A robot's left front wheel is hidden by a removable cap of 3 mm ABS, and this part stiffens the cap's open rim and stands it on the base plate. Measure from the robot's vertical axis at floor level, along the cap's centreline and across it, with plus toward the robot's front. The rim lies in a plane that crosses the centreline at 142.75 mm and leans outward by 0.1 mm per mm of height; it is about 180 mm wide at the foot and reaches about 230 mm high. The plate's top is at 31.9 mm, with M5 screws coming up at (121.5, +78) and (139.5, -78). Inward of the rim a fixed cover carries on the same skin, also 3 mm thick, and the part must slide in under it. A 35 mm wheel, 19 mm wide, turns under the front foot: its middle is at (153, +63), 17.5 mm high, with its axle 27° off the centreline toward the rear. The wheel that the cap hides is 125 mm in diameter and 32 mm wide, and stands through the rim's opening: its middle is at (153, -7), 62.5 mm high, its axle is parallel to the small wheel's, and it can drop by 12 mm. The load is the cap, under 0.5 kg, and passing knocks. Thirty a year.

Two jobs meet here: a stiff rim, and two feet that reach inward to the plate's screws. I print the part solid in ABS, which glues well to the ABS cap. At 30 a year a printed part needs no tool for its curved outline.

The rib is a band 9 mm deep, set 0.15 mm inside the cap's wall for glue and about 4.9 mm thick. Its feet run straight inward, 0.7 mm clear of the skin's inner face at the rim, so they slide under the fixed cover. They can't go in level, as the small wheel's tyre stands 2.2 mm above the plate's top in the front foot's way: the cap is held 3 mm high, and lowered over its last 8 mm. Each is 12 mm high at its inner end and rises as a web to 55 mm at the rim, which carries a knock on the cap down to the screws.

Both feet have seats for M5 brass inserts, open downward. The front foot is hollowed to a 20 mm radius round the wheel's axle, leaving 2.5 mm over the tyre. The part is printed flat, feet upward.

The part in CadQuery (millimetres):

```python
"""Left arch rib, built lying on the rim's plane.

The origin is where that plane crosses the cap's centreline at floor level; x points across the cap toward the robot's rear, y up the rim and z outward.
The data below are in the robot's axes: +x is its left, +y its rear, and z is the height above the floor.
Only what belongs to a lobe, its sizes, seam and feet, is measured along and across that lobe.
"""

import math
import cadquery as cq

BASE = [(16, 150, 145, 112, 232, 104, 200, 72), (50, 148, 143, 110, 231, 102, 199, 70), (90, 144, 139, 107, 229, 99, 197, 68), (130, 138, 130, 103, 223, 91, 193, 65),
        (170, 131, 121, 98, 207, 83, 183, 62), (210, 123, 111, 92, 181, 75, 165, 59), (250, 115, 102, 86, 150, 68, 138, 56), (300, 107, 92, 78, 114, 61, 102, 51),
        (370, 98, 82, 70, 75, 52, 66, 44), (440, 91, 75, 63, 50, 42, 42, 36)]
LOBES = {"left": (117, 142), "right": (-117, 142), "rear": (0, 120)}  # bearing from +y, and the seam's distance at the floor
ARCH_LEAN, TUCK_FROM, TUCK = 0.1, 105, 0.0045  # the seams lean outward; below this height the lobes' toes curl under
HEM = 16
SEAM = 1.5
WALL = 3
GLUE = 0.15
PLATE_TOP = 31.88
IDLER_D = 35
IDLER_ROOM = 20
IDLER_GAP = 2.5
IDLER = (98, -126)  # the plate's edge that holds the front omni wheel, and its y
ARCH_RIB, FOOT_H, FOOT_WEB = 9, 12, 55
FEET, FOOT_SCREW = (71, (133, 115)), (7, 6.5)  # where a cap's two feet begin, across and along its lobe; their screws lie this far in
INSERT_L = {5: 8}
FAR = 500


def blend(rows, z):
    """The row at any height, on curves that never overshoot the given ones."""
    def rate(j):
        return [(v - u) / (rows[j + 1][0] - rows[j][0]) for u, v in zip(rows[j][1:], rows[j + 1][1:])]

    def slope(j):
        return rate(min(j, len(rows) - 2)) if j in (0, len(rows) - 1) else [2 * p * q / (p + q) if p * q > 0 else 0 for p, q in zip(rate(j - 1), rate(j))]

    k = min(max(sum(row[0] <= z for row in rows) - 1, 0), len(rows) - 2)
    step = rows[k + 1][0] - rows[k][0]
    t = (z - rows[k][0]) / step
    return [(1 + 2 * t) * (1 - t) ** 2 * a + t * (1 - t) ** 2 * step * p + t * t * (3 - 2 * t) * b + t * t * (t - 1) * step * q
            for a, b, p, q in zip(rows[k][1:], rows[k + 1][1:], slope(k), slope(k + 1))]


def radius(u, v, a, b, n):
    return (abs(u / a) ** n + abs(v / b) ** n) ** (-1 / n)


def lobed(turn, z):
    """The base: a trunk and three lobes that flow into each other."""
    a, front, back, *sizes = blend(BASE, z)
    u, v = math.sin(turn), math.cos(turn)
    radii = [radius(u, v, a, back if v > 0 else front, 2.2)]
    for bearing, _ in LOBES.values():
        long, wide = sizes[:2] if bearing else sizes[2:]
        off = turn - math.radians(bearing)
        radii.append(radius(math.cos(off), math.sin(off), long if math.cos(off) > 0 else wide, wide, 2.5))
    r = sum(size ** 14 for size in radii) ** (1 / 14)
    return cq.Vector(u * r, v * r, z)


def tucked(turn, z):
    """The base with its toes curled under."""
    point = lobed(turn, z)
    for bearing, arch in LOBES.values():
        way = cq.Vector(math.sin(math.radians(bearing)), math.cos(math.radians(bearing)), 0)
        point = point - way * (TUCK * (max(TUCK_FROM - z, 0) / (TUCK_FROM - HEM) * max(point.dot(way) - arch - ARCH_LEAN * z, 0)) ** 2)
    return point


def skin(surface, z0, z1, wall, rows, around):
    """A solid lofted through even sections of a surface, or the room inside its wall."""
    fine = [z0 + (z1 - z0) * k / 200 for k in range(201)]
    run = [0]
    for a, b in zip(fine, fine[1:]):
        run.append(run[-1] + max((surface(t, b) - surface(t, a)).Length for t in (0, 1.6, 2, math.pi)))
    wires = []
    for k in range(rows):
        along = run[-1] * k / (rows - 1)
        i = min(sum(length <= along for length in run) - 1, 199)
        z, ring = fine[i] + (fine[i + 1] - fine[i]) * (along - run[i]) / (run[i + 1] - run[i]), []
        for t in (2 * math.pi * j / around for j in range(around)):
            outward = (surface(t, z + 0.2) - surface(t, z - 0.2)).cross(surface(t + 0.01, z) - surface(t - 0.01, z)).normalized()
            ring.append(surface(t, z) - outward * wall)
        if k in (0, rows - 1):
            level = sum(q.z for q in ring) / around
            ring = [cq.Vector(p.x, p.y, level) for p in ring]
        wires.append(cq.Wire.assembleEdges([cq.Edge.makeSpline(ring, periodic=True, parameters=list(range(around + 1)))]))
    return cq.Solid.makeLoft(wires)


def toes(wall):
    return skin(tucked, HEM - 6, 290, wall, 18, 72)


def make_left_arch_rib():
    """Glued into a cap's rim. Its two webbed feet stand on the base plate's horns; in front, one is hollowed over the omni wheel."""
    bearing, seam = LOBES["left"]
    across, starts = FEET
    rim = seam + SEAM + ARCH_LEAN * (PLATE_TOP + FOOT_WEB)

    # from the lobe's axes, and from the robot's, to the rim's plane
    frame = cq.Location(cq.Plane((0, seam + SEAM / 2, 0), (-1, 0, 0), (0, 1, -ARCH_LEAN))).inverse
    down = frame * cq.Location((0, 0, 0), (0, 0, 1), bearing)

    slab = cq.Workplane("XY").box(2 * FAR, 2 * FAR, ARCH_RIB, centered=(True, True, False))
    above_plate = cq.Workplane("XY", origin=(0, 0, PLATE_TOP)).box(2 * FAR, 2 * FAR, FAR - PLATE_TOP, centered=(True, True, False))

    root = cq.Workplane(obj=toes(WALL + 0.7).moved(down)).intersect(slab)
    slide = cq.Vector(0, ARCH_LEAN, 1).normalized() * -35
    tail = cq.Workplane(obj=cq.Solid.extrudeLinear(root.faces("<Z").val(), slide))  # straight, to slide in under the base cover

    feet = []
    for s, along in zip((-1, 1), starts):
        foot = (
            cq.Workplane("YZ", origin=(s * across, 0, 0))
            .polyline([(along, PLATE_TOP), (FAR, PLATE_TOP), (FAR, PLATE_TOP + FOOT_WEB), (rim, PLATE_TOP + FOOT_WEB), (along, PLATE_TOP + FOOT_H)])
            .close()
            .extrude(s * FAR)
            .val()
            .moved(frame)
        )
        for part in (root, tail):
            feet.extend(part.intersect(foot).solids().vals())

    rib = (
        cq.Workplane(obj=toes(WALL + GLUE).moved(down))
        .intersect(slab)
        .intersect(above_plate.val().moved(down))
        .cut(toes(2 * WALL + 2).moved(down))
        .union(cq.Workplane("XY").newObject(feet))
    )

    # insert seats in the feet
    screws = [(s * (across + FOOT_SCREW[0]), along + FOOT_SCREW[1]) for s, along in zip((-1, 1), starts)]
    for d, depth in ((5 + 1, INSERT_L[5]), (5 + 0.5, INSERT_L[5] + 2)):
        seats = cq.Workplane("XY", origin=(0, 0, PLATE_TOP)).pushPoints(screws).circle(d / 2).extrude(depth)
        rib = rib.cut(seats.val().moved(frame))

    # room for the front omni wheel
    x, y = IDLER
    wheel = cq.Workplane("YZ", origin=(x - IDLER_GAP, y, IDLER_D / 2)).circle(IDLER_D / 2 + IDLER_GAP).extrude(IDLER_ROOM)
    return rib.cut(wheel.val().moved(down))


result = make_left_arch_rib()
```
